A coil spring holds each contact arm of a three-pole breaker down. A small cap between them passes the spring's force to the arm's heel.

- Spring: 9 mm outside, 5.4 mm inside. Its end stands 1.5 mm from the heel. It is never shorter than 16.9 mm.
- Heel: 5 mm wide, with a rounded edge of 2 mm radius. It touches within 0.9 mm of the spring's axis and rolls as the arm swings.
- The cap slides 4.1 mm in a tapered moulded bore, 9.6 to 9.8 mm across over this stretch, and must keep the spring centred.
- Force: 74 N at rest, 263 N with the arm blown fully open.
- Dry indoor air, some arc gas.
- 60,000 a year.

The heel is 5 mm wide and the spring's hole 5.4 mm, so without a cap the heel would slip into the spring. A disc 1.5 mm thick fills the gap and bridges the hole.

The disc is 9.4 mm across. It is wider than the spring, so it and not the coils runs in the bore, with 0.2 to 0.4 mm of play. A pilot of 5 mm centres the spring. It is 4 mm long, well short of the compressed spring, and its end is chamfered to find the hole.

With 263 N, each half of the spring's ring bends the disc over the heel with 131 × 2.3 = 300 N mm. The disc alone, 9.4 × 1.5 mm, offers 3.5 mm³, so it bears about 86 MPa; the pilot stiffens it further. Soft heading steel is enough.

A head on a short shank is what cold heading does in one blow, without chips. Zinc plating prevents rust.

The model, in FreeCAD:

```python
"""Spring cap. From the face on which the spring stands."""

import FreeCAD as App
import Part
from FreeCAD import Vector

CAP_HEAD = (9.4, 1.5)
CAP_PILOT = (5, 4)

CAP_PROFILE = [(0, -CAP_HEAD[1]), (CAP_HEAD[0] / 2, -CAP_HEAD[1]), (CAP_HEAD[0] / 2, 0), (CAP_PILOT[0] / 2, 0),
               (CAP_PILOT[0] / 2, CAP_PILOT[1] - 0.5), (CAP_PILOT[0] / 2 - 0.5, CAP_PILOT[1]), (0, CAP_PILOT[1])]

points = [Vector(x, 0, z) for x, z in CAP_PROFILE]
profile = Part.Face(Part.makePolygon(points + points[:1]))
cap = profile.revolve(Vector(0, 0, 0), Vector(0, 0, 1), 360)

result = cap
Part.show(result)
```
